Please design the rotating top of a drone motor, 76 mm across. Measure heights from the motor's underside.

It joins three things. A steel magnet ring stands below with a spigot 73.1 mm across, from 19.5 to 23.5 mm high, and must stay tight at 80 °C. An 8.025 mm shaft is pressed in from above, its head resting on the top face at 31. The propeller hub sits on that face, held by four M3 screws on a 33 mm circle at 60, 120, 240 and 300°; they reach 5 mm down.

The upper bearing ends at 23.5; only its inner ring, 11.5 mm outside, may be touched. Fixed windings rise to 25.5 between 22.5 and 29.5 mm radius, and need cooling air. Thrust is 82 N, torque 2.5 N m, speed up to 5,500 rpm. It runs in spray mist. 1,800 a year.

At 5,500 rpm the magnet seat and the shaft bore must be true to each other, so both are turned in one chucking, from 6061.

I bore the ring seat to 72.97 to 73.00, which makes the fit 0.10 to 0.13 mm tight. Warmed to 130 °C the bell grows 0.19 mm and drops over the ring. At 80 °C aluminium outgrows steel by about 0.05 mm, so 0.05 mm of grip or more is left, less whatever the ring's spigot is under size. The wall there is 1.5 mm; even on a rigid ring it would see only 123 MPa.

The top is 3 mm thick, which clears the windings by 2.5 mm. In the middle it thickens to 6 mm over a 41 mm pad, inside the windings, to give the propeller screws their thread. An 11 mm nose reaches down to the bearing's inner ring and makes the shaft bore 7.5 mm long. Twelve slots, 2 mm high, pass air just above the magnet ring.

The model, in CadQuery:

```python
"""Motor bell."""

import math
import cadquery as cq

LEAD_IN = 0.5
EDGE_BREAK = 0.3
MOTOR_D = 76
MOTOR_H = 31
RIM_BORE = 71
SPIGOT_H = 23.5
BEARING_BORE = 8
RING_STEP_Z = 19.5
RING_STEP_D = 73
BELL_TOP_T, BELL_PAD_D, BELL_PAD_Z, BELL_NOSE_D, BELL_EDGE = 3, 41, 25, 11, 1.5
VENTS = 12
VENT_Z = 25
VENT_H = 2
VENT_R = 41.5
VENT_CUTTER = 16
HUB_PCD = 33
HUB_SCREW_ANGLES = (60, 120, 240, 300)

HUB_HOLES = [
    (HUB_PCD / 2 * math.cos(math.radians(a)), HUB_PCD / 2 * math.sin(math.radians(a)))
    for a in HUB_SCREW_ANGLES
]

r, ceiling = MOTOR_D / 2, MOTOR_H - BELL_TOP_T
bell = (
    cq.Workplane("XZ")
    .polyline([
        (BEARING_BORE / 2, SPIGOT_H),
        (BELL_NOSE_D / 2, SPIGOT_H),
        (BELL_NOSE_D / 2, BELL_PAD_Z),
        (BELL_PAD_D / 2, BELL_PAD_Z),
        (BELL_PAD_D / 2, ceiling),
        (RIM_BORE / 2, ceiling),
        (RIM_BORE / 2, SPIGOT_H),
        (RING_STEP_D / 2, SPIGOT_H),
        (RING_STEP_D / 2, RING_STEP_Z + LEAD_IN),
        (RING_STEP_D / 2 + LEAD_IN, RING_STEP_Z),
        (r - EDGE_BREAK, RING_STEP_Z),
        (r, RING_STEP_Z + EDGE_BREAK),
        (r, MOTOR_H - BELL_EDGE),
        (r - BELL_EDGE, MOTOR_H),
        (BEARING_BORE / 2 + LEAD_IN, MOTOR_H),
        (BEARING_BORE / 2, MOTOR_H - LEAD_IN),
    ])
    .close()
    .revolve(360, (0, 0), (0, 1))
)

hub_holes = (
    cq.Workplane("XY", origin=(0, 0, BELL_PAD_Z))
    .pushPoints(HUB_HOLES)
    .circle(3 / 2)
    .extrude(MOTOR_H - BELL_PAD_Z)
)
vents = (
    cq.Workplane("XY", origin=(0, 0, VENT_Z))
    .polarArray(VENT_R, 0, 360, VENTS)
    .circle(VENT_CUTTER / 2)
    .extrude(VENT_H)
)

result = bell.cut(hub_holes).cut(vents)
```
